Please design the rear wall of a blanket chest that customers assemble themselves with a screwdriver. Heights are from its lower edge, widths from its middle.

Two end walls, 15 mm thick, butt against its inner face with their centrelines 472.5 mm either side. Each brings cams for bolts at heights 50 and 300 mm, and holes for 6 x 30 dowels at 82 and 268; the dowels go 20 mm into the ends. The bolts have an 11 mm thread for a 5 mm hole. The base comes up from below with 4 x 40 screws, 125 and 375 mm either side, which reach 25 mm into this wall and carry 75 N each.

Three bought hinges hold a 4.5 kg lid, at the middle and 417 mm either side. Their plates have four holes, 32 mm apart across and 14 mm apart in height, centred 30 mm below the rim. They take 3.5 x 14 screws, which reach 10 mm into this wall through the 4 mm plate. The rim is at 350 mm. The chest has a beech look; 20,000 a year.

Everything fastens to the inner face or the lower edge, so the outer face stays clean. The panel is 15 mm beech-faced MDF, sawn to 958 x 349 mm. Edging of 1 mm on the top and both ends makes it 960 x 350, and it covers the end walls' edges. The lower edge sits on the base and stays bare.

Blind holes have to stop inside 15 mm. The bolt holes are 5 mm across and 12 deep, 1 mm more than the thread, which leaves 3 mm of board. The dowel holes are 10.5 mm deep, and the twelve hinge-plate pilots 2.5 x 12.5 mm.

For the base screws I bore 2.8 mm pilots, 26 mm deep, into the middle of the lower edge. A pilot matters there, because a screw driven straight into an MDF edge splits it. All bores are stock drill sizes.

CAD program (CadQuery, mm):

```python
"""Back."""

import cadquery as cq

INSIDE_L, INSIDE = 930, 350  # length, and both depth and height
BOARD = 15
BAND = 1
WALL_L = INSIDE_L + 2 * BOARD
PITCH = 32  # the cabinet maker's 32 mm hole system
CAM_END = 50
BOLT_PILOT = 5
BOLT_THREAD_L = 11
DOWEL_D = 6
DOWEL_IN_FACE = 10
CAM_HEIGHTS = (CAM_END, INSIDE - CAM_END)
DOWEL_HEIGHTS = (CAM_END + PITCH, INSIDE - CAM_END - PITCH)
BASE_SCREWS = (-375, -125, 125, 375)  # along each long wall
BASE_SCREW_L = 40
BASE_PILOT = 2.8
PILOT = 2.5
PILOT_DEPTH = 12.5
CORNER_X = (INSIDE_L + BOARD) / 2
HINGE_X = (-417, 0, 417)
PLATE_DROP = 30
PLATE_ROWS = 14
BOLTS = [(x, y) for x in (-CORNER_X, CORNER_X) for y in CAM_HEIGHTS]
CORNER_PINS = [(x, y) for x in (-CORNER_X, CORNER_X) for y in DOWEL_HEIGHTS]
PLATE_HOLES = [
    (x + dx, INSIDE - PLATE_DROP + dy)
    for x in HINGE_X
    for dx in (-PITCH / 2, PITCH / 2)
    for dy in (-PLATE_ROWS / 2, PLATE_ROWS / 2)
]


def make_front():
    return (
        cq.Workplane("XY")
        .box(WALL_L - 2 * BAND, INSIDE - BAND, BOARD, centered=(True, False, False))
        .translate((0, 0, -BOARD))
        .pushPoints(BOLTS)
        .hole(BOLT_PILOT, BOLT_THREAD_L + 1)
        .pushPoints(CORNER_PINS)
        .hole(DOWEL_D, DOWEL_IN_FACE + 0.5)
        .copyWorkplane(cq.Workplane("XZ", origin=(0, 0, -BOARD / 2)))
        .pushPoints([(x, 0) for x in BASE_SCREWS])
        .hole(BASE_PILOT, BASE_SCREW_L - BOARD + 1)
    )


wall = make_front()
back = (
    wall.copyWorkplane(cq.Workplane("XY"))
    .pushPoints(PLATE_HOLES)
    .hole(PILOT, PILOT_DEPTH)
)

result = back
```
